People beside a robot must see its state from any side, by a glowing ring at the wrist. The same ring has to keep dust and splashed water out of the seam where it sits.

That seam is a groove round a black aluminium core of Ø74.8. Its two flat side faces stand 6 mm apart once the screws are tight, and the metal on both sides is Ø78 outside. One side comes off along the axis. The light comes from inside, through six openings in the core, each 4 mm wide and reaching 3.5 mm from one side face. The core takes all the load; the ring gets only knocks from outside. 500 pieces a year.

Light and seal in one groove 1.6 mm deep: a rigid clear ring would need two O-rings beside it. Cord of 1 mm would fit, but that makes three pieces in place of one. I make the ring itself the seal, in translucent silicone, which spreads the light of the six openings and gives way to knocks. The glow is not even: it is brightest over the openings, which lie 39 mm apart, and dims between them on the black core. As they stand every 60°, at least two face a viewer on any side.

It is a plain ring, Ø74.8 inside and Ø78 outside, with no lips or grooves. Its length is 6.8 mm in a 6 mm room, so the closing screws squeeze it by 12 % and both side faces seal. The rubber has to go somewhere: the wall grows from 1.6 to about 1.8 mm, and the ring stands some 0.2 mm proud. That does no harm here. Silicone this simple is pressed in a small, cheap mould.

The model, in build123d:

```python
"""Light ring."""

from functools import cache
from build123d import *

SHOULDER_HEIGHT = 122
UPPER_ARM = 425  # J2 to J3
FOREARM = 392  # J3 to J4
FOREARM_OFFSET = 131  # from the upper arm's centre line to the forearm's
WRIST_OFFSET = 127  # from the forearm's centre line to J5
POSE = (0, -20, 90, 70, 90, 10)  # J1 to J6, from the upright arm


class LARGE:
    """J1 to J3: size 25 strain-wave gear, 80 mm motor."""

    name = "Large"
    r, wall = 58, 4
    out, face, port = -66, -67.5, 77  # the housing's end, the next link's end, the port's end
    band, band_wall = 11, 1.5
    rim, slant, rim_proud = 45, 20, 1.8
    blend = (36, 65)  # where the port's blend meets the barrel: at the sides, in the crotch
    cap_wall = 2.5
    # The cap's rings from the rim to the crown: x and z on the far side, x and z on the port's side, half width
    cap_rings = ((-56.2, 69, 55.7, 79.5, 55.9), (-55, 80.5, 54.8, 82.2, 54.9), (-43, 85.8, 52, 83.3, 50), (-27, 92.5, 24, 92.5, 27), (-6, 92.5, -6, 92.5, 0))
    pillar_r, pillar_angle = 49.2, 90
    # Connections
    spigot_r, spigot, spigot_bore_r = 51, 10.5, 43
    screws, screw, radial_screw, pin, screw_line = 12, 4, 12, 10, -5.4
    # Reducer and output bearing
    gear_r, gear_bolt_r, gear_screw, seat_r, seat = 55, 51, 35, 47, (-23, -11)
    spline_r, spline_bolt_r, spline_screws, spline_screw, spline = 42.5, 38.5, 16, 30, (-64, -50)
    race_r, outer_ring, inner_ring = 44, (-48.5, -32), (-50, -34)
    flex_r, flex_wall, teeth, flex_rim = 30.6, 0.6, (-58, -48), (-32, -28.7)
    collar_r, web, web_r = 53.4, -70, 43
    cord = 1.5
    # Motor and its shaft
    carrier_r, carrier_end, carrier_pilot, hub_r, hub_end = 46, 16, 1.7, 27, -41
    stator_r, stack, winding, rotor_r, rotor_bore_r = 40, (-18, 7), 5, 24.5, 20
    bearing, front_bearing, rear_bearing, washer = (35, 47, 7), -35, 11, (42, 0.5)
    snap_ring = (48.2, 1.5, 2.3)  # SB 47: groove, thickness, width
    seal, tube_seal = (35, 42, 4), (20, 26, 4)
    drive_r, flats, clip, nose, tail_r, shaft_bore_r = 16, 30, (30.3, 1.5, 3.6, 5.2), -62.5, 14.5, 12
    tube_r, tube_bore_r, tube_bearing = 10, 8.5, (20, 27, 4)
    # Brake, encoders and board
    plate_top, plate_screw, leg_screw = 21, (3, 12), (3, 30)
    brake_r, brake_top, brake_bolt_r, brake_screw = 34, 37, 30, (3, 20)
    shaft_end, ring_top, ring_r, reader = 42, 44.8, (18, 26), (13.5, 29, 14)
    deck, deck_r, leg, leg_fillet = 48.5, 32, 22, 10.5
    board_r, notch = 53, (39.5, 26)
    lead_r, motor_lead, by_port = 37.5, 3.5, (50, 7)
    motor_plug, motor_holes = (13, 5.4, 20), (3.5, 1.9)
    # Output at the joint, N m, as the gear bears; the motor gives the lasting torque through a gear of 66 % efficiency
    rated, peak = 140, 204


class SMALL:
    """J4 to J6: compact size 17 strain-wave gear, 52 mm motor."""

    name = "Small"
    r, wall = 39, 3.5
    out, face, port = -45, -46, 54
    band, band_wall = 10, 1.2
    rim, slant, rim_proud = 30, 25, 1.7
    blend = (22, 43.5)
    cap_wall = 2
    cap_rings = ((-37.7, 65, 37.9, 65.5, 37.8), (-37.2, 71.2, 37.4, 68.4, 37.3), (-31, 73.5, 35, 69.4, 34), (-21, 77, 13, 77, 17), (-8, 77, -8, 77, 0))
    pillar_r, pillar_angle = 31.2, 60
    # Connections
    spigot_r, spigot, spigot_bore_r = 33, 9.5, 26
    screws, screw, radial_screw, pin, screw_line = 8, 3, 10, 8, -5
    # Reducer and output bearing
    gear_r, gear_bolt_r, gear_screw, seat_r, seat = 36.5, 33.5, 25, 30.5, (-15, -7)
    spline_r, spline_bolt_r, spline_screws, spline_screw, spline = 28, 25.5, 8, 20, (-44, -34)
    race_r, outer_ring, inner_ring = 29.3, (-33, -21), (-34, -22.5)
    flex_r, flex_wall, teeth, flex_rim = 20.9, 0.5, (-39.5, -33), (-21, -18)
    collar_r, web, web_r = 35, -48.5, 28.7
    cord = 1
    # Motor and its shaft
    carrier_r, carrier_end, carrier_pilot, hub_r, hub_end = 30, 11, 1.5, 19, -29
    stator_r, stack, winding, rotor_r, rotor_bore_r = 26, (-11, 3), 3.5, 17, 14
    bearing, front_bearing, rear_bearing, washer = (25, 32, 4), -23.5, 7, (29.2, 0.3)
    snap_ring = (32.8, 1.2, 1.75)  # SB 32: groove, thickness, width
    seal, tube_seal = (25, 32, 4), (14, 20, 3)
    drive_r, flats, clip, nose, tail_r, shaft_bore_r = 12, 22.5, (22.9, 1.2, 3, 4.4), -42.5, 10.5, 8.5
    tube_r, tube_bore_r, tube_bearing = 7, 6, (15, 21, 4)
    # Brake, encoders and board
    plate_top, plate_screw, leg_screw = 16, (2, 10), (2, 20)
    brake_r, brake_top, brake_bolt_r, brake_screw = 24, 27, 21, (2, 14)
    shaft_end, ring_top, ring_r, reader = 32, 34.8, (14, 20.5), (10.5, 22, 11)
    deck, deck_r, leg, leg_fillet = 38.5, 23.5, 14, 6.5
    board_r, notch = 34.7, (21.5, 22)
    lead_r, motor_lead, by_port = 29.5, 2.5, (32, 7)
    motor_plug, motor_holes = (12.7, 5.8, 17.6), (3, 1)
    # Output at the joint, N m: lasting from the motor through a gear of 60 % efficiency, peak as the gear bears
    rated, peak = 24, 54


UPPER_LENGTH = UPPER_ARM - 2 * LARGE.port
SPACER = WRIST_OFFSET + SMALL.face - SMALL.port
LIGHT_RING = (-93, -87)
LIGHT_WALL = 1.6
LIGHT_SQUEEZE = 0.8
FLIP = Rot(180, 0, 0)


def profile(*corners):
    """A half section through corners (r, z), or (r, z, chamfer)."""
    points = []
    for k, (r, z, *edge) in enumerate(corners):
        here = Vector(r, 0, z)
        sides = [Vector(c[0], 0, c[1]) for c in (corners[k - 1], corners[(k + 1) % len(corners)])]
        points += [here + (side - here).normalized() * edge[0] for side in sides] if edge else [here]
    return Face(Wire.make_polygon(points))


def ring(inner_r, outer_r, z0, z1):
    return profile((inner_r, z0), (outer_r, z0), (outer_r, z1), (inner_r, z1))


def port_place(s):
    return Pos(s.port, 0, 0) * Rot(0, 90, 0)


UPPER_FAR_END = Pos(0, 0, UPPER_LENGTH) * FLIP


@cache
def make_light_ring():
    """Translucent silicone, drawn at its free length, longer than its room: it also seals against both side faces of the groove."""
    with BuildPart() as light:
        revolve(ring(SMALL.r - LIGHT_WALL, SMALL.r, 0, LIGHT_RING[1] - LIGHT_RING[0] + LIGHT_SQUEEZE), Axis.Z)
    return light.part


def upright(k):
    """At J2 to J5 the arm stands upright half a turn from where the pieces are drawn."""
    return Rot(0, 0, 180 if 2 <= k <= 5 else 0)


def turned(place, k):
    """Turned by the angle of joint k."""
    return place * upright(k) * Rot(0, 0, POSE[k - 1])


def on_socket(s, socket):
    return socket * Pos(0, 0, -s.face)


def by_port(s, spigot):
    return spigot * port_place(s).inverse()


OUT1 = Pos(0, 0, SHOULDER_HEIGHT)
J1 = turned(OUT1, 1)
OUT2 = on_socket(LARGE, J1 * port_place(LARGE))
J2 = turned(OUT2, 2)
UPPER = J2 * port_place(LARGE)
J3 = by_port(LARGE, UPPER * UPPER_FAR_END)
OUT3 = turned(J3, 3)
ELBOW = OUT3 * Pos(0, 0, -FOREARM_OFFSET)
J4 = ELBOW * Pos(FOREARM, 0, 0) * Rot(0, 180, 0)
OUT4 = turned(J4, 4)
WRIST = OUT4 * Pos(0, 0, SMALL.face - SPACER)
J5 = by_port(SMALL, WRIST)
OUT5 = turned(J5, 5)
J6 = by_port(SMALL, OUT5 * Pos(0, 0, SMALL.face))
OUT6 = turned(J6, 6)
LARGE.housings, LARGE.outputs = (J1, J2, J3), (OUT1, OUT2, OUT3)
SMALL.housings, SMALL.outputs = (J4, J5, J6), (OUT4, OUT5, OUT6)
LARGE.sockets = [out * Pos(0, 0, LARGE.face) for out in LARGE.outputs] + [J2 * port_place(LARGE), J3 * port_place(LARGE)]
SMALL.sockets = [out * Pos(0, 0, SMALL.face) for out in SMALL.outputs] + [J4 * port_place(SMALL), J5 * port_place(SMALL)]

result = make_light_ring()
```
